A beaker 150 mm across and 4 kg in weight stands on this part, which heats it to order at up to 350 C while magnets turn beneath; 4,000 a year. From its centre and top face (x right, y rear), a 500 W tubular heater, 6.5 mm thick, loops at 54 mm radius, open at the rear; magnets sweep 26.5 mm radius up to 11 mm below the top. A tray's springy arms, 158 mm apart in x and leaning in 1.5 degrees, have their edges 11.7 mm down and M3 threads at y ±60, 18 mm down. A cut-out with a 4.5 mm cap and ears 24.5 mm apart presses on it at (44, 66), a 4 x 40 mm sensor bulb enters from the rear at x -64, and an M4 earth screw sits at (-40, 70).

Even heat and a field that passes through both point to aluminium. A380 is die-cast round the heater, so metal grips the sheath nearly all round. A 13 mm rib leaves 3.25 mm above and below it. The top is then faced flat.

The plate is 170 mm square, with 160 mm flat for the beaker. It is 4 mm thick over the magnets, which leaves them 7 mm of air. A skirt 24 mm deep surrounds the hot fittings.

Inside the skirt, 3 mm bosses meet the tray's arms at the screws, and four ribs rest on the arms' edges, so the screws don't carry the weight.

The cut-out's bosses are 0.3 mm shorter than its cap, so its ears pull it against the plate. The bulb slides through a slot in the skirt into a drilled 4.1 mm pocket, and can be changed with the plate in place.

The model, in FreeCAD:

```python
"""Top plate. z counts up from the table under the stirrer, so the plate's top face lies at z = 122."""

import FreeCAD as App
import Part
from FreeCAD import Vector
from math import cos, degrees, pi, radians, sin, tan


def polar(radius, angle):
    return radius * cos(radians(angle)), radius * sin(radians(angle))


def pair(middle, pitch):
    return [(middle[0] + side * pitch / 2, middle[1]) for side in (-1, 1)]


ORIGIN, X, UP = Vector(0, 0, 0), Vector(1, 0, 0), Vector(0, 0, 1)
PITCH = {3: 0.5, 4: 0.7}
SHEET = 1.5  # thickness of the heat shield under the tray
DECK_Z = 71
WALL = 3
ROOT_R = 1
BOSS_D, BOSS_DRAFT = {3: 7, 4: 9}, 4
EARTH_THREAD = 9
LOWER_T = 0.8
SPACER_H = 12
POST_H = 13
SHIELD_Z = DECK_Z + LOWER_T + SPACER_H
POST_Z = SHIELD_Z + SHEET
TRAY_Z = POST_Z + POST_H
PLATE_W, PLATE_H, PLATE_Z = 170, 24, 98
PLATE_R, PLATE_EDGE_R, PLATE_DRAFT = 8, 4.5, 1.5
SKIRT_SCREW_Y, SKIRT_SCREW_H = 60, 6
PLATE_T, PLATE_THREAD, RIB_DRAFT = 4, 5, 3
PLATE_EARTH_AT, PLATE_EARTH_H = (-40, 70), 9
SKIRT_BOSS, SKIRT_BOSS_W, SKIRT_HOLE = 3, 7, 3.6  # the skirt screws clamp these bosses to the tray's arms
REST_Y, REST_L, REST_W = 50, 6, 3  # four ribs seat the plate on the arms, with its holes in line
FLANGE_H = 12
HEATER_R, HEATER_D, RIB_W = 54, 6.5, 13  # the heater is cast into the middle of a rib
HEATER_GAP, DIP_R, SHEATH_END = 20, 6.5, 2  # its cold ends turn down at the rear
PROPS, PROP_D = [polar(HEATER_R, angle) for angle in (30, 150, 270)], 3  # three pins of the die carry it
BULB_D, BULB_L, BULB_PLAY, BULB_DROP = 4, 40, 0.1, 4  # the thermostat's bulb slides into a drilled pocket from the rear
POCKET_AT, POCKET_W, POCKET_H, POCKET_SLOT = (-64, 72), 8.5, 8, 8
KEEPER_DROP, KEEPER_THREAD, KEEPER_L, KEEPER_H = 4.4, 6, 11, 12  # a screw's head laps over the bulb's end
CUTOUT_AT = (44, 66)
CUTOUT_CAP = 4.5
CUTOUT_PITCH = 24.5
CUTOUT_DRAW = 0.3
CUTOUT_SCREWS = pair(CUTOUT_AT, CUTOUT_PITCH)
UNDER_Z = PLATE_Z + PLATE_H - PLATE_T
HEATER_Z, CUTOUT_Z = PLATE_Z + PLATE_H - HEATER_D, UNDER_Z - CUTOUT_CAP + CUTOUT_DRAW


def drafted(length, width, radius, height, draft):
    """A drafted block with rounded corners, standing on z = 0."""
    top = radius - height * tan(radians(draft))
    x, y = length / 2 - radius, width / 2 - radius
    parts = []
    for a, b, turn in ((x, y, 0), (y, x, 90)):
        section = Part.makePolygon([
            Vector(-a, -b - radius, 0), Vector(-a, b + radius, 0),
            Vector(-a, b + top, height), Vector(-a, -b - top, height),
            Vector(-a, -b - radius, 0),
        ])
        parts.append(Part.Face(section).extrude(Vector(2 * a, 0, 0)).rotated(ORIGIN, UP, turn))
    for corner_x, corner_y, turn in ((x, y, 0), (-x, y, 90), (-x, -y, 180), (x, -y, 270)):
        corner = Part.makeCone(radius, top, height, ORIGIN, UP, 90)
        parts.append(corner.rotated(ORIGIN, UP, turn).translated(Vector(corner_x, corner_y, 0)))
    return parts[0].multiFuse(parts[1:]).removeSplitter()


def pocket_rear(drop):
    """A point this far down the pocket's drafted rear face, and the direction into the pocket."""
    draft = radians(RIB_DRAFT)
    x, y = POCKET_AT
    return (
        Vector(x, y - drop * sin(draft), UNDER_Z - drop * cos(draft)),
        Vector(0, -cos(draft), sin(draft)),
    )


def tapped(start, direction, d, depth):
    """A blind thread from the start, with the tap drill running on for three pitches."""
    thread = Part.makeCylinder(d / 2, depth, start, direction)
    drill = Part.makeCylinder((d - PITCH[d]) / 2, depth + 3 * PITCH[d], start, direction)
    return thread.fuse(drill).removeSplitter()


def boss(d, height):
    """A drafted boss with a rounded root, hanging from z = 0."""
    tip, root = BOSS_D[d] / 2, BOSS_D[d] / 2 + height * tan(radians(BOSS_DRAFT))
    solid = Part.makeCone(tip, root, height, Vector(0, 0, -height)).fuse(Part.makeCylinder(root + 1, 1))
    return solid.makeFillet(0.8, [e for e in solid.Edges if abs(e.Length - 2 * pi * root) < 0.01])


def plate_form(wall, top):
    """The top plate's outside or, with walls, the room under it."""
    width = PLATE_W - 2 * wall
    height = PLATE_H - top
    form = drafted(width, width, PLATE_R - wall, height, PLATE_DRAFT).translated(Vector(0, 0, PLATE_Z))
    rim = [e for e in form.Edges if e.CenterOfMass.z > PLATE_Z + height - 0.01]
    return form.makeFillet(PLATE_EDGE_R - wall, rim)


def heater_rib():
    """A drafted rib round the magnets, with round ends and a gap at the rear."""
    height = UNDER_Z - HEATER_Z + DIP_R
    root, tip = RIB_W / 2, RIB_W / 2 - height * tan(radians(RIB_DRAFT))
    end = 90 + HEATER_GAP - degrees(DIP_R / HEATER_R)
    arc = 540 - 2 * end
    low = UNDER_Z - height
    section = Part.makePolygon([
        Vector(HEATER_R - root, 0, UNDER_Z), Vector(HEATER_R + root, 0, UNDER_Z),
        Vector(HEATER_R + tip, 0, low), Vector(HEATER_R - tip, 0, low),
        Vector(HEATER_R - root, 0, UNDER_Z),
    ])
    rib = Part.Face(section).revolve(ORIGIN, UP, arc)
    middle = Vector(HEATER_R, 0, low)
    cap = Part.makeCone(tip, root, height, middle, UP, 180)
    rib = rib.multiFuse([cap.rotated(middle, UP, 180), cap.rotated(ORIGIN, UP, arc)]).removeSplitter()
    rib = rib.makeFillet(2, [e for e in rib.Edges if e.CenterOfMass.z < low + 0.01])
    return rib.rotated(ORIGIN, UP, end)


def bulb_block():
    """The drafted block for the bulb's pocket, deeper at the rear for the keeper's screw."""
    x, y = POCKET_AT
    pocket, keeper = [
        drafted(POCKET_W, length, 2, height, RIB_DRAFT)
        .rotated(ORIGIN, X, 180)
        .translated(Vector(x, y - length / 2, UNDER_Z))
        for length, height in ((BULB_L + 4, POCKET_H), (KEEPER_L, KEEPER_H))
    ]
    # the keeper's part alone forms the rear end
    rear = Part.makeBox(
        2 * POCKET_W, KEEPER_L, 2 * POCKET_H,
        Vector(x - POCKET_W, y - KEEPER_L / 2, UNDER_Z - 1.5 * POCKET_H),
    )
    return pocket.cut(rear).fuse(keeper).removeSplitter()


def plate_room():
    """What the die's core forms: the room under the plate and a slot for the bulb, less ribs and bosses."""
    room = plate_form(WALL, PLATE_T)
    for z, y, (length, width) in (
        (PLATE_Z, SKIRT_SCREW_Y, (2 * SKIRT_BOSS, SKIRT_BOSS_W)),
        (TRAY_Z + FLANGE_H, REST_Y, (2 * REST_L, REST_W)),
    ):
        block = drafted(length, width, 1, PLATE_H, -PLATE_DRAFT)
        for side_x in (-1, 1):
            for side_y in (-1, 1):
                room = room.cut(block.translated(Vector(side_x * (PLATE_W / 2 - WALL), side_y * y, z)))

        def at_root(edge):
            """Where a boss meets the wall or the plate's underside."""
            c = edge.CenterOfMass
            beside = abs(abs(c.y) - y) < width / 2 + 1
            on_wall = abs(c.x) > PLATE_W / 2 - WALL - 1
            return beside and c.z > z + 1 and (on_wall or c.z > UNDER_Z - 1)

        room = room.makeFillet(ROOT_R, [e for e in room.Edges if at_root(e)])

    room = room.cut(heater_rib()).cut(bulb_block())
    roots = []
    for edge in room.Edges:
        c = edge.CenterOfMass
        if c.z > UNDER_Z - 0.001 and max(abs(c.x), abs(c.y)) < POCKET_AT[1] + 1:
            roots.append(edge)
    room = room.makeFillet(ROOT_R, roots)

    for places, d, z in ((CUTOUT_SCREWS, 3, CUTOUT_Z), ([PLATE_EARTH_AT], 4, UNDER_Z - PLATE_EARTH_H)):
        for x, y in places:
            room = room.cut(boss(d, UNDER_Z - z).translated(Vector(x, y, UNDER_Z)))
    for x, y in PROPS:
        prop = Part.makeCone(
            PROP_D / 2 + DIP_R * tan(radians(BOSS_DRAFT)), PROP_D / 2, DIP_R, Vector(x, y, HEATER_Z - DIP_R)
        )
        room = room.fuse(prop)

    depth = UNDER_Z - PLATE_Z
    spread = 2 * depth * tan(radians(RIB_DRAFT))
    half_x, half_y = POCKET_SLOT / 2, 2 * WALL
    slot = Part.makeWedge(
        -half_x - spread / 2, 0, -half_y - spread / 2, -half_y, -half_x,
        half_x + spread / 2, depth, half_y + spread / 2, half_y, half_x,
    )
    slot = slot.rotated(ORIGIN, X, 90).translated(Vector(POCKET_AT[0], PLATE_W / 2, PLATE_Z))
    return room.fuse(slot).removeSplitter()


def make_heater():
    """A loop round the magnets; its cold ends turn down."""
    circle = Part.makeCircle(HEATER_D / 2, Vector(HEATER_R, 0, 0), Vector(0, 1, 0))
    section = Part.Face(Part.Wire(circle))
    heater = section.revolve(ORIGIN, UP, 360 - 2 * HEATER_GAP).rotated(ORIGIN, UP, HEATER_GAP)
    for side in (-1, 1):
        bend = section.revolve(Vector(HEATER_R, 0, -DIP_R), Vector(side, 0, 0), 90)
        sheath = Part.makeCylinder(
            HEATER_D / 2, SHEATH_END, Vector(HEATER_R, -side * DIP_R, -DIP_R - SHEATH_END)
        )
        heater = heater.fuse(bend.fuse(sheath).rotated(ORIGIN, UP, side * HEATER_GAP))
    return heater.rotated(ORIGIN, UP, 90).translated(Vector(0, 0, HEATER_Z))


plate = plate_form(0, 0).cut(plate_room()).cut(make_heater())
for x, y in CUTOUT_SCREWS:
    plate = plate.cut(tapped(Vector(x, y, CUTOUT_Z), UP, 3, PLATE_THREAD))
plate = plate.cut(tapped(*pocket_rear(BULB_DROP + KEEPER_DROP), 3, KEEPER_THREAD))
plate = plate.cut(tapped(Vector(*PLATE_EARTH_AT, UNDER_Z - PLATE_EARTH_H), UP, 4, EARTH_THREAD))
plate = plate.cut(Part.makeCylinder((BULB_D + BULB_PLAY) / 2, BULB_L + 0.5, *pocket_rear(BULB_DROP)))
lean = radians(PLATE_DRAFT)
for side in (-1, 1):
    for y in (-SKIRT_SCREW_Y, SKIRT_SCREW_Y):
        start = Vector(
            side * (PLATE_W / 2 - SKIRT_SCREW_H * sin(lean)), y, PLATE_Z + SKIRT_SCREW_H * cos(lean)
        )
        inward = Vector(-side * cos(lean), 0, -sin(lean))
        plate = plate.cut(Part.makeCylinder(SKIRT_HOLE / 2, WALL + SKIRT_BOSS + 1, start, inward))

result = plate.removeSplitter()
Part.show(result)
```
